Please design the inner half of a small gearbox; 8,000 a year, greased, indoors. Origin: output axle at the seam. The motor lies toward -x, this half toward -z.

The cover closes it at z = 0, over x = -26.3 to 11.3 and 22.5 mm wide. In front it has a lug 5.4 mm wide with a 3 mm hole at x = 14.3, which this half must match. It brings 1.8 mm pegs, 2 long, at (8.2, ±8.1) and pilot holes for 2.2 mm tapping screws at (-23, ±4.9).

A 5.4 mm shaft leaves through this half at 190 rpm with 12 N across it; its collar ends at z = -7.85. A fixed 2 mm pin at x = -10.5 has its foot at z = -8. On it turns a gear 15.4 mm across, back face at z = -4.3, pressed down at its rim on the motor's side.

The motor, 20.1 mm across and 15.1 over its flats, begins at x = -26.1; its 6.1 mm boss reaches on to x = -24.5. A strap with a 5 mm wide window must hook on at x = -31.

M3 bolts come through at (-20.5, ±8.75). No spanner reaches their 5.5 mm lock nuts.

A closed, greased box with this many seats calls for moulding. ABS holds the bores true and suits tapping screws. The walls are 1.3 mm, the floor 1.4 mm.

That floor alone is a short bearing, so a collar outside lengthens the 5.5 mm bore to 2.7 mm: 12 N / (5.4 x 2.7) = 0.8 MPa.

The pin's seat is 1.985 mm, a light grip over 3.65 mm. The push at the gear's rim would tip it on a central boss. A curved rib therefore stands under the loaded side at 5.5 to 6.5 mm radius, 0.05 mm below the gear.

Behind the box the wall continues as a cradle round the motor to x = -37, with a hook 4.4 mm wide for the strap. Hexagonal fences, 5.7 mm across flats and 2 mm high, keep the lock nuts from turning, so the bolts need only a screwdriver from the far side. The tapping screws' heads sink 2 mm into a locally thicker floor.

The part in CadQuery (millimetres):

```python
"""Gear case."""

import math
import cadquery as cq

DRAFT = 1  # of moulded walls, degrees
M3 = 3
TAPPER = 2.2
TAPPER_CLEAR = 2.4
TAPPER_SEAT = 4.6
PIN_SEAT = 1.985
CASE_FRONT, CASE_BACK, CASE_WIDTH, CASE_HALF, CASE_WALL = 11.3, -26.3, 22.5, 9.4, 1.3
CASE_FLOOR = CASE_HALF - 1.4
CRADLE_END, CRADLE_WALL, CRADLE_PLAY, CRADLE_DRAFT = -37, 1, 0.1, 3
HOOK_X, HOOK = -31, (2.8, 4.4, 1.3)  # the face that holds the strap; length, width, height
LUG_X, LUG_WIDTH, LUG_HALF = 14.3, 5.4, 1.5
MOUNT_X, MOUNT_Y = -20.5, 8.75
CASE_SCREW_X, CASE_SCREW_Y, CASE_SCREW_SINK = -23, 4.9, 2
PEG_X, PEG_Y, PEG_D, CORE_HOLE_AT = 8.2, 8.1, 1.8, (-24, 8.6)
NUT_TRAP, NUT_TRAP_WALL, NUT_TRAP_HIGH = 5.7, 1.1, 2  # across flats
SHAFT_D = 5.4
SHAFT_PLAY = 0.1
BEARING_D, BEARING_Z = 7.4, CASE_HALF + 1.3  # a collar lengthens each of the shaft's bearings
GEAR_CENTRES = 10.5
CROWN_Z = (-4.3, -3.05, -1.95, 1.2)
CROWN_REST_Z, CROWN_REST_RADII, CROWN_REST_WIDTH = CROWN_Z[0] - 0.05, (5.5, 6.5), 7  # a curved rib under the mesh keeps the crown from tipping
GEAR_HUB_D = 4.4
GEAR_PIN_LENGTH = 18
GEAR_PIN_FOOT = CASE_HALF + 0.6 - GEAR_PIN_LENGTH
MOTOR_D = 20.1
MOTOR_FLATS = 15.1
MOTOR_LENGTH = 25
MOTOR_BOSS_D = 6.1
MOTOR_X = CASE_BACK + 0.2


def drafted(d, root, end, draft=DRAFT, at=((0, 0),)):
    """Round bosses or core pins along z that are d across at their end, and grow toward their root."""
    height = abs(end - root)
    cone = cq.Solid.makeCone(
        d / 2 + height * math.tan(math.radians(draft)), d / 2, height,
        cq.Vector(0, 0, root), cq.Vector(0, 0, end - root),
    )
    return cq.Workplane("XY").newObject([cone.moved(cq.Location(cq.Vector(x, y, 0))) for x, y in at])


def can(outline, more=0.0):
    """The motor's can, grown by more, with a given (x, z) outline from the side."""
    return (
        cq.Workplane("XZ").polyline(outline).close().extrude(MOTOR_D, both=True)
        .intersect(cq.Workplane("YZ").circle(MOTOR_D / 2 + more).extrude(2 * CRADLE_END))
    )


def both_sides(x, y):
    return [(x, y), (x, -y)]


def case_half():
    """What the gear case and its cover share, above the seam."""
    inner_flat = MOTOR_FLATS / 2 + CRADLE_PLAY
    flat = inner_flat + CRADLE_WALL
    bed = can(  # the motor's
        [
            (MOTOR_X - MOTOR_LENGTH, -inner_flat),
            (MOTOR_X + 2 * inner_flat * math.tan(math.radians(0.6)), -inner_flat),
            (MOTOR_X, inner_flat),
            (MOTOR_X - MOTOR_LENGTH, inner_flat),
        ],
        CRADLE_PLAY,
    )
    cradle = can(
        [
            (CRADLE_END, 0),
            (CASE_BACK + 0.6, 0),
            (CASE_BACK + 0.6, flat),
            (CRADLE_END + flat * math.tan(math.radians(CRADLE_DRAFT)), flat),
        ],
        CRADLE_PLAY + CRADLE_WALL,
    )
    middle = ((CASE_FRONT + CASE_BACK) / 2, 0, 0)
    plan = (
        cq.Sketch().rect(CASE_FRONT - CASE_BACK, CASE_WIDTH)
        .vertices(">X").fillet(5)
        .reset().vertices("<X").fillet(1.5).reset()
    )
    half = (
        cq.Workplane("XY", origin=middle).placeSketch(plan).extrude(CASE_HALF, taper=DRAFT)
        .faces(">Z").edges().fillet(0.6)
        .union(cradle)
    )
    lug = (
        cq.Workplane("XY")
        .pushPoints([((CASE_FRONT - 1 + LUG_X + LUG_WIDTH / 2) / 2 - 1, 0)])
        .slot2D(LUG_X + LUG_WIDTH / 2 - CASE_FRONT + 3, LUG_WIDTH)
        .pushPoints([(LUG_X, 0)]).circle(M3 / 2)
        .extrude(LUG_HALF)
    )
    hook = (
        cq.Workplane("XZ")
        .polyline([(HOOK_X - HOOK[0], flat), (HOOK_X, flat), (HOOK_X, flat + HOOK[2]), (HOOK_X - 0.9, flat + HOOK[2])])
        .close().extrude(HOOK[1] / 2, both=True)
    )
    room = (
        cq.Sketch().rect(CASE_FRONT - CASE_BACK - 2 * CASE_WALL, CASE_WIDTH - 2 * CASE_WALL)
        .vertices(">X").fillet(5 - CASE_WALL).reset()
    )
    half = (
        half.union(lug).union(hook)
        .cut(cq.Workplane("XY", origin=middle).placeSketch(room).extrude(CASE_FLOOR, taper=DRAFT))
    )

    # a block in each rear corner for the bolt and the screw, a boss in each front corner
    high = CASE_FLOOR + 0.5
    growth = 2 * high * math.tan(math.radians(DRAFT / 2))
    length, width = MOUNT_X + 2.6 - CASE_BACK - 0.7, CASE_WIDTH / 2 - CASE_SCREW_Y + 1
    block = (
        cq.Workplane("XY", origin=(CASE_BACK + 0.7 + length / 2, CASE_SCREW_Y - 1.6 + width / 2, 0))
        .rect(length, width)
        .workplane(offset=high).rect(length + growth, width + growth)
        .loft(ruled=True)
    )
    return (
        half.union(block).union(block.mirror("XZ"))
        .union(drafted(2 * (TAPPER + 0.1), high, 0, DRAFT / 2, both_sides(CASE_SCREW_X, CASE_SCREW_Y)))
        .union(drafted(PEG_D + 2 * 0.9, high, 0, DRAFT / 2, both_sides(PEG_X, PEG_Y)))
        .cut(bed)
        .cut(drafted(1.5, 0, CASE_FLOOR, 0.5, both_sides(*CORE_HOLE_AT)))  # cores the block out
        .cut(cq.Workplane("YZ", origin=(CASE_BACK, 0, 0)).circle(MOTOR_BOSS_D / 2 + 0.05).extrude(CASE_WALL + 0.5, both=True))
        .cut(drafted(M3 + 0.1, 0, CASE_HALF, 0.5, both_sides(MOUNT_X, MOUNT_Y)))
        .union(drafted(BEARING_D, CASE_HALF, BEARING_Z))
        .cut(cq.Workplane("XY").circle((SHAFT_D + SHAFT_PLAY) / 2).extrude(1.5 * CASE_HALF, both=True))
    )


def crown_rest():
    top = CROWN_REST_WIDTH / 2
    foot = top + (CASE_FLOOR + CROWN_REST_Z) * math.tan(math.radians(DRAFT))
    return (
        cq.Workplane("YZ")
        .polyline([(-foot, -CASE_FLOOR), (foot, -CASE_FLOOR), (top, CROWN_REST_Z), (-top, CROWN_REST_Z)])
        .close().extrude(-GEAR_CENTRES)
        .intersect(drafted(2 * CROWN_REST_RADII[1], -CASE_FLOOR, CROWN_REST_Z))
        .cut(drafted(2 * CROWN_REST_RADII[0], CROWN_REST_Z, -CASE_FLOOR))
    )


def hexagon(flats):
    """A hexagon of a given size across flats, with a corner on x."""
    return cq.Sketch().regularPolygon(flats / 2 / math.cos(math.pi / 6), 6, angle=30)


def nut_trap():
    """A fence that keeps a lock nut from turning, so that its bolt is driven from outside alone. It is open at the case's edge and at the screw's seat."""
    edge = CASE_WIDTH / 2 - MOUNT_Y - 0.9
    seat = CASE_SCREW_Y + TAPPER_SEAT / 2 + 0.2 - MOUNT_Y
    outline = (
        hexagon(NUT_TRAP + 2 * NUT_TRAP_WALL)
        .push([(0, edge + NUT_TRAP)]).rect(4 * NUT_TRAP, 2 * NUT_TRAP, mode="s").reset()
    )
    notch = (
        cq.Workplane("XY", origin=(-NUT_TRAP / 2, seat - NUT_TRAP / 2, 0))
        .rect(NUT_TRAP, NUT_TRAP).extrude(NUT_TRAP_HIGH, taper=-DRAFT)
    )
    mouth = hexagon(NUT_TRAP + 2 * NUT_TRAP_HIGH * math.tan(math.radians(DRAFT)))
    nut = (
        cq.Workplane("XY")
        .placeSketch(hexagon(NUT_TRAP), mouth.moved(cq.Location(cq.Vector(0, 0, NUT_TRAP_HIGH))))
        .loft()
    )
    fence = cq.Workplane("XY").placeSketch(outline).extrude(NUT_TRAP_HIGH, taper=DRAFT).cut(notch).cut(nut)
    return fence.mirror("XY")


trap = nut_trap().translate((MOUNT_X, MOUNT_Y, -CASE_HALF))
screws = both_sides(CASE_SCREW_X, CASE_SCREW_Y)

case = (
    case_half().mirror("XY")
    .union(drafted(GEAR_HUB_D, -CASE_FLOOR, CROWN_REST_Z, at=[(-GEAR_CENTRES, 0)]))
    .cut(cq.Workplane("XY", origin=(-GEAR_CENTRES, 0, GEAR_PIN_FOOT)).circle(PIN_SEAT / 2).extrude(CASE_HALF))
    .union(crown_rest().translate((-GEAR_CENTRES, 0, 0)))
    .union(trap)
    .union(trap.mirror("XZ"))
    .union(  # the floor is thicker round the seats of the screw heads
        cq.Workplane("XY", origin=(CASE_BACK + 1, 0, -CASE_FLOOR))
        .box(CASE_SCREW_X + 3.2 - CASE_BACK - 1, 2 * CASE_SCREW_Y, CASE_SCREW_SINK - 0.4, centered=(False, True, False))
    )
    .cut(drafted(TAPPER_CLEAR, 0, -CASE_HALF, 0.5, screws))
    .cut(drafted(TAPPER_SEAT - 0.2, -CASE_HALF, CASE_SCREW_SINK - CASE_HALF, at=screws))
    .cut(drafted(PEG_D, 0, -CASE_FLOOR + 2, 0.5, both_sides(PEG_X, PEG_Y)))
)

result = case
```
